At the foot of the right leg's front spring case, two spring wires come down and must be turned back up, each round a wheel 26 mm across and 5 mm wide with a 4 mm bore and an 11.5 mm wire radius. From the case's lower end, which nothing may pass, two tubes of 30 mm outside diameter start 27 mm up, on axes 36 mm apart fore and aft; the rear wire (57 N) comes down its tube's axis and returns 23 mm inboard of it, the front wire (123 N) comes down its own and returns 11.5 mm inboard of the axes and 2 mm behind the midline between them. A cover plate lies 18 mm outboard with M4 screws in line with the axes, 11 mm up, and the dry laboratory use calls for two blocks a year.

Turning a wire right back doubles its pull: 2 x 123 = 246 N lifts the front wheel's axle, and the block passes it to the tubes that stand on it.

I mill it from ABS plate, 36 x 72 x 32 mm, with 5 mm deep seats for the tubes. Each wheel runs in a 6 mm wide slot cut right through, which leaves 0.5 mm beside it. The rear slot points straight inboard, where its wheel stands 6.5 mm out of the block. The front one is turned 60 degrees, which puts the returning wire in the gap between the tubes. Both axles lie 13 mm up, so the wheels end level with the lower face and 1 mm under the tubes.

The axles are M4 screws, held on both sides of the slot; the front one's head is sunk. On the front wheel's shorter side, 123 N / (4 x 8.5 mm) = 3.6 MPa, which is easy for ABS.

CAD program (CadQuery, mm):

```python
"""Turning block."""

import cadquery as cq

LEAD_IN = 0.5
SHEAVE_PIN_D = 4  # 624ZZ
SHEAVE_PITCH = 11.5
CASE_W = 72
CASE_T = 36
BLOCK_H = 32
LANE_PITCH = 36
LANE_BORE = 30.4
LANE_SEAT = 5
BLOCK_SCREW_Z = 11
BLOCK_THREAD = 10.5
TURN_Z, TURN_SLOT, TURN_AXLE, TURN_HEAD = 13, 6, 25, 8  # two sheaves in the front case's lower block send its wires back up
TURNS = {"toe": (-1, 0, -18), "kneecap": (1, 60, 11.5)}  # lane (-1 rear, 1 front), the slot's turn from straight inboard in degrees, and the seat of the axle's head from the wheel's middle


def case_block():
    """The outer end is at z = 0, and the plate lies on +x."""
    lanes = (LANE_PITCH / 2, -LANE_PITCH / 2)
    return (
        cq.Workplane("XY")
        .box(CASE_T, CASE_W, BLOCK_H, centered=(True, True, False))
        .copyWorkplane(cq.Workplane("XY", origin=(0, 0, BLOCK_H)))
        .pushPoints([(0, y) for y in lanes])
        .circle(LANE_BORE / 2)
        .cutBlind(-LANE_SEAT)
        .faces(">Z")
        .edges("%CIRCLE")
        .chamfer(LEAD_IN)
        .copyWorkplane(cq.Workplane("YZ", origin=(CASE_T / 2, 0, 0)))
        .pushPoints([(y, BLOCK_SCREW_Z) for y in lanes])
        .circle(4 / 2)
        .cutBlind(-BLOCK_THREAD)
    )


TURN_SPAN = 2 * SHEAVE_PITCH + 1


def turn_place(word):
    """A turning sheave's middle: its axle is y, and the wire comes down at +x."""
    side, skew, _ = TURNS[word]
    return (
        cq.Location((0, side * LANE_PITCH / 2, TURN_Z))
        * cq.Location((0, 0, 0), (0, 0, 1), skew)
        * cq.Location((-SHEAVE_PITCH, 0, 0))
    )


def turn_head(word):
    """The seat of the axle's head, with z pointing out along the axle."""
    seat = TURNS[word][2]
    return turn_place(word) * cq.Location((0, seat, 0), (1, 0, 0), -90 if seat > 0 else 90)


result = case_block()
for word in TURNS:
    slot = (
        cq.Workplane(cq.Plane(turn_place(word)))
        .slot2D(TURN_SPAN + TURN_SLOT, TURN_SLOT)
        .extrude(BLOCK_H, both=True)
    )
    head_plane = cq.Plane(turn_head(word))
    head = cq.Workplane(head_plane).circle(TURN_HEAD / 2).extrude(TURN_HEAD)
    axle = cq.Workplane(head_plane).circle(SHEAVE_PIN_D / 2).extrude(-(TURN_AXLE + 1.5))
    result = result.cut(slot).cut(head).cut(axle)
```
